Design the cover for the palm of a left prosthetic hand, on the little finger's side of the thumb.

All sizes are from the wrist face: x to the fingers, y to the back of the hand, z to the thumb side.
- It fastens to a frame whose palm face lies at y = 4. The frame is 4.5 mm thick, with 2.5 mm holes at (x, z) = (36.5, -23.5), (52, -23.5) and (58, -2), reached from the back.
- The neck ends at x = 10. The back cover meets it at y = 3, and the knuckle block at x = 62.
- Two finger sockets, 12.6 mm wide, reach back to x = 59 at z = -13 and to x = 55 at z = -31.
- The thumb needs the room beyond z = 6 as far as x = 29, and beyond z = 2 from x = 37 on.
- Outside, it runs flush into its neighbours: at x = 57 the palm lies at y = -15 and the side at z = -40.2.
- Objects are gripped against it with 30 to 40 N. A silicone glove covers it.
- 350 a year.

A gripped object presses on the middle of this cover, so it needs support there and not only at its edges. Three posts, 6 mm across, rise from the inside of the skin to the frame at y = 4. They carry the grip straight into the frame, and take the screws as well. Each has a 1.7 mm pilot 10 mm deep for a self-tapping screw from the back, so no screw head shows in the palm or rubs the glove.

The skin is 1.6 mm thick and follows the hand's outside form. I leave 0.25 mm at the knuckle block and the two finger sockets, and 0.125 mm at the back cover, which leaves as much on its own side of y = 3, because sintered edges vary. Corners of the outline are rounded to 1.5 mm, so that they neither chip nor cut the glove. A plan that ran on past the wrist end would leave the one there beside the thumb square, at x = 10.2 and z = 6. The two at the ends of the edge along the back cover no plan can round, because it is drawn along y. So the plan ends with the skin, and the two at the back cover get the same 1.5 mm from the side.

The doubly curved form with its tall posts would need an expensive mould, which 350 a year does not repay. I have it sintered in PA12, tumbled smooth and painted.

The part in build123d (millimetres):

```python
"""Palm shell."""

import functools
import math
from bisect import bisect
from itertools import accumulate
from build123d import *

FINGERS = {  # spindle x, y, z; spindle to middle joint; angle off the palm as drawn
    "index": (96.5, -6.5, 30, 46, 74),
    "middle": (98.5, -5, 7.5, 46, 91),
    "ring": (94, -6.5, -13, 44, 91),
    "little": (89, -8, -31, 38, 95),
}
SHELL_WALL = 1.6
GAP = 0.25
SKIN_ROWS = [  # x, thumb side, little side, palm, back, fullness of back and palm
    (10.2, 23.6, -25, -23.8, 23.4, (2, 2.6)), (20, 29.4, -31, -23.6, 24.2, (2.2, 3.5)), (29, 34, -35.6, -21.4, 25, (2.4, 4.4)),
    (38, 37.4, -38.6, -16.8, 25.4, (2.7, 5.4)), (47, 39.4, -39.9, -15, 25.4, (3, 6)), (57, 40.2, -40.2, -15, 25, (3.3, 6)),
    (68, 40.2, -40.2, -15, 24.2, (3.6, 5.6)), (80, 39.8, -39.8, -14.6, 22.6, (3.7, 5)), (88, 38.9, -38.2, -14, 20.4, (3.7, 5)),
    (96, 36, -34, -13, 15, (3.5, 5))]
SPLIT_Y, BLOCK_X = 3, 62
THUMB_GAP, SHELL_CORNER = [(0, 6), (29, 6, 12), (37, 2, 12), (BLOCK_X, 1.5)], 1.5  # the palm shell's edge: x, z
PALM_BOSSES = [(36.5, -23.5), (52, -23.5), (58, -2)]  # x, z: their screws are reached from the back
SOCKET_TABS = {"ring": 59, "little": 55}
TAB_HALF = 6.3
SPINE_Y = 4
POST_D = 6
PILOT = 1.7
PAST = 0.02  # plan and side run so far past the skin's wrist end, and the plan past the side at the block, so that no faces coincide


def outline(corners):
    """A face through corners (x, y), or (x, y, radius) where they are rounded."""
    with BuildSketch() as face:
        Polygon(*[c[:2] for c in corners], align=None)
        for x, y, radius in (c for c in corners if len(c) > 2):
            fillet(face.vertices().sort_by_distance((x, y, 0))[0], radius)
    return face.sketch


def prism(face, axis, low, high):
    """The face drawn along an axis from low to high. Its own axes are y, z along "X"; x, z along "Y"; x, y along "Z"."""
    plane = {"X": Plane.YZ.offset(low), "Y": Plane.XZ.offset(-high), "Z": Plane.XY.offset(low)}[axis]
    return Solid.extrude(plane * face.face(), plane.z_dir * (high - low))


def rod(d, start, end):
    way = Vector(end) - Vector(start)
    return Solid.make_cylinder(d / 2, way.length, Plane(start, z_dir=way))


def section(x, y0, y1, z0, z1, n, mid, slope):
    """The outline across x: y0 to y1 wide at height mid, z0 to z1 high; n is its fullness above and below, slope its draft."""
    y, half, edges = (y0 + y1) / 2, (y1 - y0) / 2, []
    for high, power in zip((z1 - mid, z0 - mid), n):
        lean = min(slope * abs(high), 0.6 * half)
        turns = [k * math.pi / 400 for k in range(401)]
        rise = [abs(math.sin(t)) ** (2 / power) if 0 < k < 400 else 0 for k, t in enumerate(turns)]
        fine = [Vector(x, y + (half - lean * r) * math.copysign(abs(math.cos(t)) ** (2 / power), math.cos(t)), mid + high * r) for t, r in zip(turns, rise)]
        run = [0, *accumulate((b - a).length for a, b in zip(fine, fine[1:]))]
        spots = [(bisect(run, s := run[-1] * k / 12) - 1, s) for k in range(1, 12)]
        points = [fine[0], *(fine[i] + (fine[i + 1] - fine[i]) * ((s - run[i]) / (run[i + 1] - run[i])) for i, s in spots), fine[-1]]
        ways = [Vector(0, -lean, way * high).normalized() * (run[-1] / 12) for way in (1, -1)]
        edges.append(Edge.make_spline(points, ways, parameters=list(range(13)), scale=False))
    return Wire(edges)


def closing(row, depth, how):
    """Rows that close an end over depth: as a "dome", or as a barrel about "z"."""
    x, y0, y1, z0, z1, n, mid = row
    y, rows = (y0 + y1) / 2, []
    for f in (0.12, 0.2, 0.3, 0.4, 0.5, 0.6, 0.7, 0.8, 0.87, 0.93, 0.97, 0.99, 1):
        fz = f if how == "dome" else 1 - (1 - f) ** 4 * 0.3
        rows.append((x + depth * (1 - math.sqrt(1 - f * f)), y + (y0 - y) * f, y + (y1 - y) * f, mid + (z0 - mid) * fz, mid + (z1 - mid) * fz, n, mid))
    return rows


def even(rows, count):
    """Rows at even steps, on curves that pass through the given ones and never overshoot them."""
    flat = [(*r[:5], *(r[5] if isinstance(r[5], tuple) else (r[5], r[5])), r[6]) for r in rows]
    steps = [math.hypot(b[0] - a[0], max(abs(v - u) for u, v in zip(a[1:5], b[1:5]))) for a, b in zip(flat, flat[1:])]
    rates = [[(v - u) / h for u, v in zip(a, b)] for a, b, h in zip(flat, flat[1:], steps)]
    slopes = [rates[0], *([2 * p * q / (p + q) if p * q > 0 else 0 for p, q in zip(a, b)] for a, b in zip(rates, rates[1:])), rates[-1]]
    out = []
    for i in range(count):
        s, k = i * sum(steps) / (count - 1), 0
        while k < len(steps) - 1 and s > steps[k]:
            s, k = s - steps[k], k + 1
        t, h = s / steps[k], steps[k]
        r = [(1 + 2 * t) * (1 - t) ** 2 * a + t * (1 - t) ** 2 * h * p + t * t * (3 - 2 * t) * b + t * t * (t - 1) * h * q
             for a, b, p, q in zip(flat[k], flat[k + 1], slopes[k], slopes[k + 1])]
        out.append((*r[:5], (r[5], r[6]), r[7]))
    return out


def body(rows, wall=0.0, start=None, end=None, draft=1.5, count=18, at=Plane.XY):
    """A smooth solid along x through rows (x, y0, y1, z0, z1, n, mid). With wall: the room inside it, which runs past both ends."""
    if wall:
        near = [(rows[max(k - 1, 0)], rows[min(k + 1, len(rows) - 1)]) for k in range(len(rows))]
        rows = [(r[0], *(r[i] + wall * math.hypot(1, (b[i] - a[i]) / (b[0] - a[0])) * (1 if i % 2 else -1) for i in range(1, 5)), *r[5:]) for r, (a, b) in zip(rows, near)]
        rows = [(rows[0][0] - 0.5, *rows[0][1:]), *rows[1:-1], (rows[-1][0] + 0.5, *rows[-1][1:])]
    if start:
        rows = closing(rows[0], start[0], start[1]) + rows[1:]
    if end:
        rows = rows[:-1] + closing(rows[-1], -end[0], end[1])[::-1]
    return Solid.make_loft([at * section(*r, math.tan(math.radians(draft))) for r in even(rows, count)])


ACROSS = Plane((0, 0, 0), x_dir=(1, 0, 0), z_dir=(0, 1, 0))


@functools.cache
def skin(wall=0.0):
    return body([(x, -thumb, -little, palm, back, n, 0) for x, thumb, little, palm, back, n in SKIN_ROWS], wall, draft=0, count=16, at=ACROSS)


def post(d, x, z, low, high):
    return rod(d, (x, low, z), (x, high, z))


def tab_plan(name, gap=0.0):
    z, half, x = FINGERS[name][2], TAB_HALF + gap, SOCKET_TABS[name] - gap
    return outline([(x, z - half, 2.2 + gap), (BLOCK_X + 3, z - half), (BLOCK_X + 3, z + half), (x, z + half, 2.2 + gap)])


start, end, top = SKIN_ROWS[0][0] - PAST, BLOCK_X - GAP, SPLIT_Y - GAP / 2
side = outline([(start, -40), (end, -40), (end, top, SHELL_CORNER), (start, top, SHELL_CORNER)])  # x, y: rounds the ends of the edge along the back cover
with BuildSketch() as plan:
    add(outline([(start, THUMB_GAP[0][1]), *THUMB_GAP[1:-1], (end + PAST, THUMB_GAP[-1][1]), (end + PAST, -50), (start, -50)]))
    for name in SOCKET_TABS:
        add(tab_plan(name, GAP), mode=Mode.SUBTRACT)
    offset(amount=-SHELL_CORNER)
    offset(amount=SHELL_CORNER)
with BuildPart() as bosses:
    for x, z in PALM_BOSSES:
        add(post(POST_D, x, z, -30, SPINE_Y))
    add(skin(SHELL_WALL / 2), mode=Mode.INTERSECT)
with BuildPart() as shell:
    add(skin())
    add(skin(SHELL_WALL), mode=Mode.SUBTRACT)
    add(prism(plan.sketch, "Y", -40, SPINE_Y), mode=Mode.INTERSECT)
    add(prism(side, "Z", -50, 50), mode=Mode.INTERSECT)
    add(bosses.part)
    for x, z in PALM_BOSSES:
        add(post(PILOT, x, z, SPINE_Y - 10, SPINE_Y), mode=Mode.SUBTRACT)

result = shell.part
```
